Fourteen bought lenses must be held over the LEDs of a lamp head, and their surroundings hidden. Heights are from the LED board's face, x and y from the head's tilt axis. Six lenses of 20 mm stand at x ±20, y 40, 65.5 and 91, and eight of 18 mm at x ±60, y 14.5, 40, 65.5 and 91. Each stands on the board and has a 1 mm rim, with its top at 9.5. The 20 mm lenses throw a beam of 10°, the 18 mm ones a beam of 60°. The board has 3.2 mm holes at x ±40, y 63, and a breather hole at x 0, y 81; wires and screw heads rise to 6. The well round the holder reaches from x -77 to 77 and y -12 to 106, less a notch at the bottom, 64 wide at y 29 and 110 at y -12. A clear cover comes down at 11 and needs support at its edge. The LEDs warm the place. Yearly need: 5,000.

A single plate with fourteen pockets lines up all the lenses at once. It is 2 mm thick, from 8.5 to 10.5, so it clears the wires, and follows the well with 0.4 mm of play.

Each pocket is open below and 0.2 mm wider than its lens. A lip above, 1 mm thick, catches the lens's rim and leaves a window 1.4 mm smaller than the lens, flared outward by 10° a side. That clears the beam of the 20 mm lenses, 5° a side. The beam of the 18 mm ones reaches 30° a side, and at that angle the lip shades about 3% of the light, which I accept. The lenses are laid in from behind with the holder face down, and the board then shuts them in.

Two pegs stand on the board, and their tapered tips enter its holes and centre the plate. They are cored from the front against sink marks. A rim, 1.4 wide and 0.5 high, carries the cover's edge, and a hole at the breather lets air through. I mould it in white PC, which stands the LEDs' warmth.

The part in CadQuery (millimetres):

```python
"""Lens holder. Drawn from the LED board: a white mask whose pockets are loaded with the lenses, face down; the cover bears on its rim."""

import math
import cadquery as cq

HEAD_HALF = [(24, 15, 10), (47, -26, 8), (91, -26, 15), (91, 120, 20)]
BOARD_Z = 10.1
COVER_Z = 22.1
WINDOW_INSET = 14
SPOTS = [(x, y) for x in (-20, 20) for y in (91, 65.5, 40)]
FLOODS = [(x, y) for x in (-60, 60) for y in (91, 65.5, 40, 14.5)]
SPOT_D = 20
FLOOD_D = 18
LENS_H = 9.5
LED_PCB = 1
HOLDER_PEGS = [(-40, 63), (40, 63)]
HEAD_VENT = (0, 81)


def tan(degrees):
    return math.tan(math.radians(degrees))


def mirrored(half):
    return half + [(-x, y, r) for x, y, r in reversed(half)]


def corners(plan, inset=0):
    """Each corner moved in by inset: its point, radius, and the ways in and out."""
    for a, b, c in zip(plan[-1:] + plan[:-1], plan, plan[1:] + plan[:1]):
        u = cq.Vector(b[0] - a[0], b[1] - a[1]).normalized()
        v = cq.Vector(c[0] - b[0], c[1] - b[1]).normalized()
        radius = max(b[2] - inset * math.copysign(1, u.cross(v).z), min(b[2], 2))
        yield cq.Vector(b[0], b[1]) + cq.Vector(-u.y - v.y, u.x + v.x) * (inset / (1 + u.dot(v))), radius, u, v


def outline(plan, inset=0):
    """The closed wire of a plan, with its corners rounded."""
    bends = []
    for p, r, u, v in corners(plan, inset):
        half = math.acos(u.dot(v)) / 2
        bends.append((p - u * (r * math.tan(half)), p + (v - u).normalized() * (r * (1 / math.cos(half) - 1)), p + v * (r * math.tan(half))))
    start = bends[0][0]
    wire = cq.Workplane("XY").moveTo(start.x, start.y).threePointArc(bends[0][1], bends[0][2])
    for a, b, c in bends[1:]:
        wire = wire.lineTo(a.x, a.y).threePointArc(b, c)
    return wire.close()


def drafted(plan, z0, z1, draft, inset=0):
    """A plan drawn at z0 that narrows toward z1."""
    solid = outline(plan, inset).extrude(abs(z1 - z0), taper=draft)
    if z1 < z0:
        solid = solid.mirror("XY")
    return solid.translate((0, 0, z0))


def posts(points, d, z0, z1, draft=1):
    """Round bosses or core pins, d across at z0, that grow toward z1."""
    h = abs(z1 - z0)
    cone = cq.Solid.makeCone(d / 2, d / 2 + h * tan(draft), h, cq.Vector(0, 0, z0), cq.Vector(0, 0, z1 - z0))
    return cq.Workplane("XY").pushPoints(points).eachpoint(lambda loc: cone.moved(loc))


HEAD = mirrored(HEAD_HALF)

top = COVER_Z - BOARD_Z - LED_PCB
holder = (
    drafted(HEAD, LENS_H - 1, top, 2, WINDOW_INSET + 0.4)
    .cut(drafted(HEAD, top, LENS_H + 1, 2, WINDOW_INSET + 1.9))
    .union(posts(HOLDER_PEGS, 4.4, 0, LENS_H - 1))
    .union(posts(HOLDER_PEGS, 2.5, -LED_PCB - 0.2, 0, 12))
    .cut(posts(HOLDER_PEGS, 2, 3, LENS_H + 1))
)
for places, d in [(SPOTS, SPOT_D), (FLOODS, FLOOD_D)]:
    holder = holder.cut(posts(places, d + 0.2, LENS_H, LENS_H - 2, 6))
    holder = holder.cut(posts(places, d - 1.4, LENS_H, top, 10))
holder = holder.cut(posts([HEAD_VENT], 7, LENS_H - 1, top, 5))

result = holder
```
